- Closes one end of a linear guide's carriage and turns two ball trains through 180 degrees, at carriage speeds to 2 m/s.
- Datum: steel body's end face y = 0, rail foot z = 0, rail centre x = 0.
- Body: 27 wide, z = 3 to 13; M1.6 threads at x = ±7.7, z = 10.1; pin holes 1.5 x 2 deep at x = ±11, z = 10.2.
- Balls, 2.381, at z = 5.7: leave the rail at x = ±6.25, return at ±10.65.
- Inner wall of each turn: separate half spool, radius 1.45, height 3.9, axis at x = ±8.45.
- Rail: 12 x 8; ball grooves with a slot 0.8 wide in to x = ±4.
- Retaining wires, 0.5, at x = ±4.5: hook outward at radius 3.95 about x = ±8.45, y = 0.6, ending near x = ±10.9. A flat plate covers them at y = 4.8.
- Oil enters at x = 0, z = 10.5 from a 1.2 needle and must reach both turns.
- Oily, to 60 °C. 200,000 a year.

Curved ball tracks at this volume call for moulding. Unfilled acetal slides well and fills the thin blades.

It parts at the inner face. Turns, guide seats and oil grooves open there; the wire grooves and cores open to the outer face. Side walls have 0.5 degrees of draft.

A tongue stands in each rail groove, and its 0.5 blade enters the slot. The blade's tip is blunt, 0.25 across, and ends at x = 5.00. The ball's inner side runs at 5.06, so the ball passes the tip and meets the turn's wall.

At 4.8 thick, the cap takes the wire hooks flush with its outer face and keeps 0.8 between hook groove and turn at the crown. Cores 3.5 deep thin the solid areas.

Two 1.4 pins locate it on the body, and the 1.8 screw holes stay free. Grooves 0.6 wide and 0.4 deep, shut by the body, carry the oil. The opening clears the rail by 0.2.

The model, in build123d:

```python
"""End cap. Its inner face lies on y = 0 and it stands out toward -y; the brief counts y outward as positive."""

from build123d import *

RAIL_W = 12
RAIL_H = 8
RAIL_CHAMFER = 0.4
MOUTH = 0.2  # chamfer at the tip of a pin
BALL_X, BALL_Z = 6.25, 5.7  # centre line of a loaded row
BALL_D = 2.381
TURN_R, BORE_D = 2.2, 2.6  # turns and return bores
TURN_X, BORE_X = BALL_X + TURN_R, BALL_X + 2 * TURN_R
BODY_FOOT = 3
BODY_CHAMFER = 0.4
SCREW_X, SCREW_Z = 7.7, 10.1
PIN_X = 11
PIN_Z = 10.2
CAP_W, CAP_TOP, CAP_T, CAP_CHAMFER, DRAFT = 26.4, 12.4, 4.8, 1.3, 0.5
CAP_GAP = 0.2  # round the rail
TONGUE_X, TONGUE_W, TONGUE_ROOT = 5.4, 1.1, 1.7  # stands in the rail's raceway
SCOOP_W = 0.5  # the tongue's blade, which reaches on into the rail's slot
PIN_D, PIN_L = 1.4, 1.4
SCREW_HOLE = 1.8
OIL_D, OIL_Z = 1.5, 10.5
OIL_W, OIL_DEPTH = 0.6, 0.4  # grooves from the oil hole to the turns
OIL_PATH = [(0, OIL_Z), (4.8, OIL_Z), (6.8, 8.5), (BORE_X, 8.5), (BORE_X, BALL_Z)]
CORES, CORE_DEPTH, CORE_R = [(3.8, 10.3, 4.2, 2.2), (10.9, 9.3, 2.6, 3)], 3.5, 0.6  # x, z, width, height
SEAT_R = 1.5
SEAT_H = 4
WIRE_D, WIRE_X = 0.5, 4.5
WIRE_R = TURN_X - WIRE_X
WIRE_Y = CAP_T - WIRE_R - WIRE_D / 2  # centre of the hook, from the body's end
SLOT_W, SLOT_END = 0.6, 11.2  # groove for the hook
UP = (Align.CENTER, Align.MIN)


def pair(x, z):
    """A place and its mirror image."""
    return [(x, z), (-x, z)]


def end_outline(inset=0):
    """The cap's outline."""
    with BuildSketch() as outline:
        with Locations((0, BODY_FOOT)):
            Rectangle(CAP_W, CAP_TOP - BODY_FOOT, align=UP)
        chamfer(outline.vertices().group_by(Axis.Y)[-1], CAP_CHAMFER)
        chamfer(outline.vertices().group_by(Axis.Y)[0], BODY_CHAMFER)
        if inset:
            offset(amount=-inset)
    return outline.sketch


def rail_opening(gap):
    """Room for the rail."""
    with BuildSketch() as opening:
        Rectangle(RAIL_W + 2 * gap, 2 * (RAIL_H + gap))
        chamfer(opening.vertices(), RAIL_CHAMFER + gap / 2)
    return opening.sketch


def turn_room():
    """What the cap leaves free at its inner face: both turns and the seats of their guides."""
    with BuildPart() as room:
        with Locations([(x, 0, z) for x, z in pair(TURN_X, BALL_Z)]):
            Torus(TURN_R, BORE_D / 2)
            Cylinder(TURN_R, BORE_D)
            Cylinder(SEAT_R, SEAT_H)
        with Locations([(x, 0, z) for x, z in pair(WIRE_X, BALL_Z)]):
            Box(BALL_D, 2 * WIRE_Y, SLOT_W)  # ends the scoop in a blunt tip, outside the balls' path
    return room.part


def oil_grooves():
    """Shut by the body's end face, they lead the oil from the cap's hole to both turns."""
    with BuildPart() as grooves:
        with BuildSketch(Plane.XZ):
            with BuildLine():
                FilletPolyline(OIL_PATH, radius=OIL_W)
            trace(line_width=OIL_W)
        extrude(amount=OIL_DEPTH)
        mirror(about=Plane.YZ)
    return grooves.part


def scoops():
    """Section of the two tongues that lift the balls out of the rail."""
    half = [(WIRE_X, SCOOP_W / 2), (TONGUE_X, SCOOP_W / 2), (TONGUE_X, TONGUE_W / 2), (BALL_X, TONGUE_ROOT / 2)]
    with BuildSketch() as tongues:
        with Locations((0, BALL_Z)):
            Polygon(*[(x, -z) for x, z in half], *reversed(half), align=None)
        mirror(about=Plane.YZ)
    return tongues.sketch


with BuildPart() as cap:
    with BuildSketch(Plane.XZ):
        add(end_outline())
        add(rail_opening(CAP_GAP), mode=Mode.SUBTRACT)
        add(scoops())
    extrude(amount=CAP_T)
    draft(cap.faces().filter_by(Plane.XZ, reverse=True), Plane.XZ, DRAFT)
    add(turn_room(), mode=Mode.SUBTRACT)
    with BuildSketch(Plane.XY.offset(BALL_Z)):  # grooves for the wires' hooks
        with Locations((0, -WIRE_Y)):
            Rectangle(2 * SLOT_END, CAP_T, align=(Align.CENTER, Align.MAX))
        with Locations(pair(TURN_X, -WIRE_Y)):
            Circle(WIRE_R - WIRE_D / 2, mode=Mode.SUBTRACT)
    extrude(amount=SLOT_W / 2, both=True, mode=Mode.SUBTRACT)
    add(oil_grooves(), mode=Mode.SUBTRACT)
    with BuildSketch(Plane.XZ.offset(CAP_T)):  # cored out under the plate
        for x, z, width, height in CORES:
            with Locations(pair(x, z)):
                RectangleRounded(width, height, CORE_R)
    extrude(amount=-CORE_DEPTH, taper=2 * DRAFT, mode=Mode.SUBTRACT)
    fillet(cap.edges(Select.LAST).group_by(Axis.Y)[-1], CORE_R / 2)
    with BuildSketch(Plane.XZ):
        with Locations(pair(PIN_X, PIN_Z)):
            Circle(PIN_D / 2)
    extrude(amount=-PIN_L)
    chamfer(cap.edges().group_by(Axis.Y)[-1], MOUTH)
    with Locations(Plane.XZ):
        with Locations(pair(SCREW_X, SCREW_Z)):
            Hole(SCREW_HOLE / 2)
        with Locations((0, OIL_Z)):
            Hole(OIL_D / 2)

result = cap.part
```
